The lid closes a drone's camera holder, and the camera's two buttons must work through it. Datum is the holder's rim plane and middle: the rim measures 63.2 × 22.2 mm, and the camera, 58.6 × 18.6 mm, stands 11.7 mm out of it. A 1.5 mm hinge pin lies in the rim plane 34.2 mm to one side, between holder knuckles 8 mm apart; a latch turns on a second 1.5 mm pin 34.3 mm to the other side and 3.5 mm out, with a 4.4 mm wide pocket. It hooks behind a 0.5 mm nib on the holder, so the lid must press in that much further at the latch to hook or free it. The buttons, 8 mm across, are 17.3 mm to each side and stand 0.65 mm proud of the camera. Two foam pads, 18 × 5 × 2 mm, should be squeezed by about a third. A hard landing throws about 1.5 N against the lid. Camera front and back should stay visible. Annual quantity: 100,000.

The lid has to be springy at the buttons and tough at the hinge, and shouldn't hide the camera: clear polycarbonate does all three.

It is a shallow tray with 1.4 mm walls, 14.4 mm deep. That leaves about 1.3 mm over the camera, which squeezes the foam by about a third; the foam holds the camera and keeps the latch under tension. The lid's rim slopes 0.65° from the hinge, so at the latch side it stands 0.75 mm off the holder's, room enough to press the latch past its nib. Windows open the front and back inside a narrow lip.

Each button gets a tongue cut into the end wall, 2.2 mm wide with a 10 mm disc over the button. At 14.8 mm long it bends at about 1 N per mm, easy for a finger.

One knuckle, 7.6 mm wide, fits between the holder's two; another, 4 mm wide, carries the latch. Both have 1.7 mm holes that turn freely on the pins, and one slide forms them together.

The part in CadQuery (millimetres):

```python
"""Holder lid, in the drone's coordinates: the holder's rim plane is z = 158, its middle x = 0, y = -22.5, and +z points out of the holder."""

import math
import cadquery as cq

DRAFT = 0.6
PIN_D = 1.5
CAMERA_Y = -22.5
KEYS = (-17.3, 17.3)
HOLDER_Z, HOLDER_SPLIT, HOLDER_WALL, HOLDER_LIP = (122.7, 172.4), 158, 1.5, 3.6
HOLDER_HALF, HOLDER_DEPTH = 31.6, 22.2
LID_PIN, CLASP_PIN, KNUCKLE_R = (34.2, HOLDER_SPLIT), (-34.3, 161.5), 2.3
GATE_FLAT = 0.35
LID_GIVE = 0.65


def lean(height, draft=DRAFT):
    return abs(height) * math.tan(math.radians(draft))


def rod(d, pin, length):
    """A rod along y, centred on the holder's middle."""
    return cq.Workplane("XZ", origin=(pin[0], CAMERA_Y + length / 2, pin[1])).circle(d / 2).extrude(length)


def block(xs, width, z0, z1):
    """A box that spans xs and z0 to z1, centred on the holder's middle in y."""
    x0, x1 = sorted(xs)
    return cq.Workplane("XY", origin=(x0, CAMERA_Y, z0)).box(x1 - x0, width, z1 - z0, centered=(False, True, False))


def tongue(length, width, disc, grow, z0, z1):
    """A tongue that runs along +x and ends in a disc, grown by grow at its sides."""
    return (
        cq.Workplane("XY", origin=(2.5, CAMERA_Y, z0))
        .moveTo(length / 2, 0)
        .rect(length, width + 2 * grow)
        .extrude(z1 - z0)
        .moveTo(length, 0)
        .circle(disc / 2 + grow)
        .extrude(z1 - z0)
    )


def sprung_tongue(length, width, disc, gap, z0, z1):
    """The slit round a tongue that runs along +x and ends in a disc."""
    return tongue(length, width, disc, gap, z0, z1).cut(tongue(length, width, disc, 0, z0, z1))


def holder_tub(end, inset=0.0):
    """The lid's outside from the holder's rim plane to the face at z = end."""
    outline = (
        cq.Sketch()
        .rect(2 * (HOLDER_HALF - inset), HOLDER_DEPTH - 2 * inset)
        .vertices()
        .fillet(1.8 - inset)
    )
    return (
        cq.Workplane("XY", origin=(0, CAMERA_Y, HOLDER_SPLIT))
        .placeSketch(outline)
        .extrude(end - HOLDER_SPLIT - inset, taper=0.55)
    )


def holder_window(end):
    """Open in front and behind, inside a lip."""
    half, depth = HOLDER_HALF - HOLDER_LIP + 0.3, 35
    z0, z1 = HOLDER_SPLIT - 1, end - (HOLDER_LIP + 0.6)
    e = lean(z1 - z0)
    return (
        cq.Workplane("XY", origin=(0, CAMERA_Y, z0))
        .rect(2 * half, depth)
        .workplane(offset=z1 - z0)
        .rect(2 * (half - e), depth - 2 * e)
        .loft(ruled=True)
    )


def holder_half(end):
    return holder_tub(end).cut(holder_tub(end, HOLDER_WALL - 0.1)).cut(holder_window(end))


def knuckle(pin, width, z_web):
    """A hinge knuckle along y, tied to the lid's side wall by a web that reaches z_web."""
    x, z = pin
    web = block((math.copysign(HOLDER_HALF - 1, x), x), width, z, z_web)
    return rod(2 * KNUCKLE_R, pin, width).union(web)


def hinge_hole(pin, d):
    return rod(d, pin, 24)


# everything inward of the clasp's drafted flat
gate_side = (
    cq.Workplane("YZ", origin=(CLASP_PIN[0] - KNUCKLE_R + GATE_FLAT, CAMERA_Y, HOLDER_SPLIT))
    .transformed(rotate=(DRAFT, 0, 0))
    .rect(200, 200)
    .extrude(200)
)

# everything above the lid's rim
lid_side = (
    cq.Workplane("XY", origin=(LID_PIN[0], CAMERA_Y, LID_PIN[1]))
    .transformed(rotate=(0, LID_GIVE, 0))
    .rect(200, 200)
    .extrude(100)
)

slit = sprung_tongue(KEYS[1] - 2.5, 2.2, 10, 1.4, HOLDER_Z[1] - 3, HOLDER_Z[1] + 1)

lid = (
    holder_half(HOLDER_Z[1])
    .union(knuckle(CLASP_PIN, 4, CLASP_PIN[1] + KNUCKLE_R))
    .union(block((1 - HOLDER_HALF, CLASP_PIN[0] - KNUCKLE_R), 4, HOLDER_SPLIT, CLASP_PIN[1]))
    .intersect(gate_side)
    .union(knuckle(LID_PIN, 7.6, HOLDER_SPLIT + KNUCKLE_R))
    .intersect(lid_side)
    .union(rod(2 * KNUCKLE_R, LID_PIN, 7.6))
    .cut(hinge_hole(LID_PIN, PIN_D + 0.2))
    .cut(hinge_hole(CLASP_PIN, PIN_D + 0.2))
    .cut(slit)
    .cut(slit.mirror("YZ"))
)

result = lid
```
